An upright tunnel through a 220 mm underwater hull lets a small propeller push it up or down. This piece forms the tunnel and carries the motor. The datum is where the tunnel's axis crosses the hull's.
- Propeller: 93 mm across, 40 N either way, up to 0.8 N m.
- Motor: flooded, 40 mm across. Its foot has four M3 threads on an 18 mm square. Its 5 mm cable leaves 10 mm above the foot and runs along the hull's midplane to a gland in a bulkhead, 24 mm below the hull's axis.
- Two upright sheet-metal plates, 110 mm apart, hold the piece by M4 screws at hull-axis height, 18 mm fore and aft of the datum. It is lowered between them.
- The hull's skin has 109.6 mm openings above and below; the piece should end flush with it.
- Seawater inside and out. 60 a year.

A duct, a motor mount and two flared mouths in one piece would need several parts if cut from stock. Printed in tough resin with its bore upright, it is a single one.

The bore is 96 mm, which leaves 1.5 mm round the propeller, with a 3 mm wall. Both ends flare, fore and aft to 104 mm, to ease the inflow, and are trimmed to the hull's curve. The rims are 108 mm across: they fill the skin's openings and still pass between the plates.

The cable's height puts the motor's foot 34 mm below the datum. It stands on a 5 mm disc on three arms, 4 mm wide to the flow and 17 mm deep along the thrust. Thrust of 13 N bends each with 2 MPa, peak torque with 4. An 8 mm hole lets the cable out.

Solid pads reach out to the plates and hold bonded M4 inserts, since threads cut in resin would wear.

The model, in CadQuery:

```python
"""Tunnel liner."""

import cadquery as cq

CLEAR = {2: 2.4, 3: 3.4, 4: 4.5, 5: 5.5, 6: 6.6}
INSERT_D, INSERT_LENGTH = {2: 3, 4: 5.5}, {2: 3, 4: 6}  # bonded with epoxy, since resin does not melt
INSERT_HOLE = {size: d + 0.2 for size, d in INSERT_D.items()}


def four(x, y):
    return [(-x, -y), (x, -y), (x, y), (-x, y)]


HULL_D = 220
HULL_R = HULL_D / 2
MOTOR_WAY = (0, -24)
TUNNEL_R, MOUTH_R, LINER_WALL, MOUTH_Z = 48, 52, 3, 82
MOUTH_RIM_R = 54
CHEEK_Y = 55
LINER_SCREWS = (-18, 18)
TUNNEL_MOTOR_D = 40
TUNNEL_MOTOR_Z = (-34, -14, 20)
MOUNT_T = 5
MOUNT_SCREWS = four(9, 9)


def make_tunnel_liner():
    """z is upright, and x points to the bulkhead."""
    foot, outer = TUNNEL_MOTOR_Z[0], TUNNEL_R + LINER_WALL
    liner = (
        cq.Workplane("XZ")
        .moveTo(TUNNEL_R, 0)
        .lineTo(TUNNEL_R, MOUTH_Z)
        .tangentArcPoint((MOUTH_R, HULL_R + 1), relative=False)
        .lineTo(MOUTH_RIM_R, HULL_R + 1)
        .lineTo(MOUTH_RIM_R, MOUTH_Z + 8)
        .lineTo(outer, MOUTH_Z)
        .lineTo(outer, 0)
        .close()
        .revolve(360, (0, 0, 0), (0, 1, 0))
        .mirror("XY", union=True)
    )
    liner = liner.intersect(cq.Workplane("YZ").circle(HULL_R).extrude(HULL_R, both=True))

    cheeks = (
        cq.Workplane("XY")
        .box(2 * LINER_SCREWS[1] + 16, 2 * CHEEK_Y, 14)
        .cut(cq.Workplane("XY").circle(TUNNEL_R + 1).extrude(8, both=True))
    )
    liner = liner.union(cheeks)

    mount = cq.Workplane("XY", origin=(0, 0, foot - MOUNT_T)).circle(TUNNEL_MOTOR_D / 2).extrude(MOUNT_T)
    spoke = (
        cq.Workplane("YZ", origin=(TUNNEL_MOTOR_D / 2 - 3, 0, foot - 9))
        .slot2D(17, 4, 90)
        .extrude(TUNNEL_R - TUNNEL_MOTOR_D / 2 + 4)
    )
    liner = liner.union(mount)
    for angle in (60, 180, 300):
        liner = liner.union(spoke.rotate((0, 0, 0), (0, 0, 1), angle))

    mount_holes = (
        cq.Workplane("XY", origin=(0, 0, foot - MOUNT_T))
        .pushPoints(MOUNT_SCREWS)
        .circle(CLEAR[3] / 2)
        .extrude(MOUNT_T)
    )
    wire_hole = (
        cq.Workplane("YZ", origin=(TUNNEL_R - 2, *MOTOR_WAY))
        .circle(8 / 2)
        .extrude(LINER_WALL + 3)
    )
    liner = liner.cut(mount_holes).cut(wire_hole)
    for side in (-1, 1):
        inserts = (
            cq.Workplane("XZ", origin=(0, side * CHEEK_Y, 0))
            .pushPoints([(x, 0) for x in LINER_SCREWS])
            .circle(INSERT_HOLE[4] / 2)
            .extrude(side * (INSERT_LENGTH[4] + 0.5))
        )
        liner = liner.cut(inserts)
    return liner


result = make_tunnel_liner()
```
